If a hand gets between the gripper's fingers, a flat ribbon switch on each inner link has to feel it. Design the soft cover that protects the switch and passes the push on to it.

Datum: the floor of a pocket in the link, z = 0, z toward the other finger. The pocket is 46.2 x 21.2 mm, 1 mm deep, with 3.1 mm corner radii. The switch is glued centrally to that floor: 40 x 15 mm and 2 mm thick. Its 1.4 mm lead leaves backward through a 5 mm hole in the floor, 17.5 mm from the middle along the pocket, lined with a sleeve of 4 mm bore. It must not be pressed when nothing touches the cover. The cover is bonded into the pocket and has to keep splashes and oily fingers' grease off the switch.

With the fingers shut, the middle plane between them is 8.5 mm above the floor, and the other finger carries the same cover. We need 2,400 a year.

It has to be soft, oil-proof and closed on five sides, which points to a moulded nitrile cap. The two-plate mould parts at its rim.

The bar is 46 × 21 mm with 3 mm corners, so it drops into the pocket with 0.1 mm all round. It is 4 mm high: 3 mm stand above the link, where a hand meets rubber before metal, and 4.5 mm remain to the middle plane when shut. The top edge is rounded to 2 mm.

Underneath, a recess of 41 × 16 mm clears the switch by 0.5 mm at each side. It is 2.3 mm deep, so 0.3 mm of air lies over the switch and the bar does not press it at rest. The roof is 1.7 mm thick and bends across that gap when pushed.

A rim 2.5 mm wide all round gives the glue its seat and seals the switch in from the front. It needs no notch, as the lead leaves through the floor. The sleeve there is 1.3 mm wider than the lead all round, so it must be filled with neutral-cure silicone once the lead is through, or splashes reach the switch from behind.

The model, in CadQuery:

```python
"""Switch bar. The soft bar on the inner link, which presses the safety switch when something gets between the links."""

import cadquery as cq

BAR_L = 46
BAR_W = 21
BAR_H = 4
BAR_R = 3
SWITCH_L, SWITCH_W, SWITCH_H, SWITCH_GAP = 40, 15, 2, 0.3

bar = (
    cq.Workplane("XY")
    .rect(BAR_L, BAR_W)
    .extrude(BAR_H)
    .edges("|Z")
    .fillet(BAR_R)
    .faces(">Z")
    .edges()
    .fillet(2)
)
pocket = (
    cq.Workplane("XY")
    .rect(SWITCH_L + 1, SWITCH_W + 1)
    .extrude(SWITCH_H + SWITCH_GAP)
    .edges("|Z")
    .fillet(1.5)
)

result = bar.cut(pocket)
```
